On a worn lifting aid, this member carries the right hip drive's torque down to a thigh cuff, and lets the leg swing sideways by turning about its own upper end. Datum: middle of the hip axis, x right, y forward, z up, standing.

Its upper end lies in the plane x = 221.3, on a line from the hip axis pointing backward and 24 degrees down. Distances along that line: bore floor 43.5, two plain bushes of 19.13 bore from 43.5 to 56.2 and 63.3 to 76, and a 4 mm cross pin at 60. The pin leans 9 degrees from x, outer end down.

At the bottom a 22.2 mm boss, with its axis along x through (197, -34, -240), is welded across the end. The cuff and its pivot's flange occupy everything inboard of x = 184.

The 40 N m peak becomes 167 N fore and aft at z = -240, acting 92 mm inboard of the boss's reference point. 200 a year, indoors.

The upper end is both structure and journal, so I use centreless-ground 6061 tube, 19.05 × 2 mm, which runs in the bushes with 0.08 mm of play. That end stays free of powder coat.

The tube starts 1 mm off the bore's floor. It follows the bushes' line backward, turns down and forward through 99 degrees, and then through 34 degrees to end upright over the boss. Both bends have a 45 mm radius. The first begins 86 mm from the hip axis, 10 mm beyond the outer bush, so only straight tube turns in the bushes.

At the outer bush's mouth, 167 N gives about 39 N m of bending, or 94 MPa. T6 treatment after welding restores about 240 MPa of yield.

The lower end is sawn 7 mm above the boss's axis and coped to its diameter. The pin's 4 mm hole is drilled in the same jig, so that its lean is true to the bends.

The part in CadQuery (millimetres):

```python
"""Right thigh tube."""

import math
import cadquery as cq

TUBE, TUBE_WALL = 19.05, 2  # 3/4 inch
FRAME_X = 178  # planes of the tubes beside the hips
PLATE_T = 4.76
PLATE_IN = FRAME_X + TUBE / 2
PLATE_OUT = PLATE_IN + PLATE_T
FLANGE_Z = 6  # in the hip drive's own z, which runs outward: its flange lies on the hip plate's outer face here
LEVER_ANGLE = 204  # the lever points back and down; angles beside the hip run from forward to up
SOCKET_Z = 35
ROOT_PLANE = PLATE_OUT - FLANGE_Z + SOCKET_Z  # x of the thigh tube's root
ROOT_PIN = 4
ROOT_X = (43.5, 44.5)  # floor of the bore, end of the tube
ROOT_PIN_X = 60
ABDUCTION = (-6, 24)  # in and out
THIGH_BEND, THIGH_CORNER = 45, 139
THIGH_X, THIGH_Y, THIGH_KNEE = 197, -34, -198
SWIVEL_Z = -240
THIGH_SAWN = 7
BOSS = 22.225


def polar(radius, angle):
    return (radius * math.cos(math.radians(angle)), radius * math.sin(math.radians(angle)))


def bent_tube(corners, radius, d=TUBE, wall=TUBE_WALL):
    points = [cq.Vector(*corner) for corner in corners]
    path = cq.Wire.makePolygon(points).fillet(radius)
    return (
        cq.Workplane(cq.Plane(origin=corners[0], normal=points[1] - points[0]))
        .circle(d / 2)
        .circle(d / 2 - wall)
        .sweep(path)
    )


def thigh_path(side):
    x = side * ROOT_PLANE
    return [(x, *polar(ROOT_X[1], LEVER_ANGLE)), (x, *polar(THIGH_CORNER, LEVER_ANGLE)), (side * THIGH_X, THIGH_Y, THIGH_KNEE), (side * THIGH_X, THIGH_Y, SWIVEL_Z + THIGH_SAWN)]


def root_pin_plane(side):
    """On the tube's axis, facing along the pin. A slot in the bushes' socket lets the pin swing 15 degrees to each side of x; the pin leans so that this gives more travel out than in."""
    lean, down = polar(1, sum(ABDUCTION) / 2), polar(1, LEVER_ANGLE + 90)
    return cq.Plane(
        origin=(side * ROOT_PLANE, *polar(ROOT_PIN_X, LEVER_ANGLE)),
        normal=(side * lean[0], lean[1] * down[0], lean[1] * down[1]),
    )


def swivel_plane(side):
    """Facing outward, with y up the tube."""
    return cq.Plane(origin=(side * THIGH_X, THIGH_Y, SWIVEL_Z), xDir=(0, side, 0), normal=(side, 0, 0))


side = 1

tube = bent_tube(thigh_path(side), THIGH_BEND)
for plane, d in ((root_pin_plane(side), ROOT_PIN), (swivel_plane(side), BOSS)):
    tube = tube.cut(cq.Workplane(plane).circle(d / 2).extrude(TUBE / 2 + 1, both=True))

result = tube
```
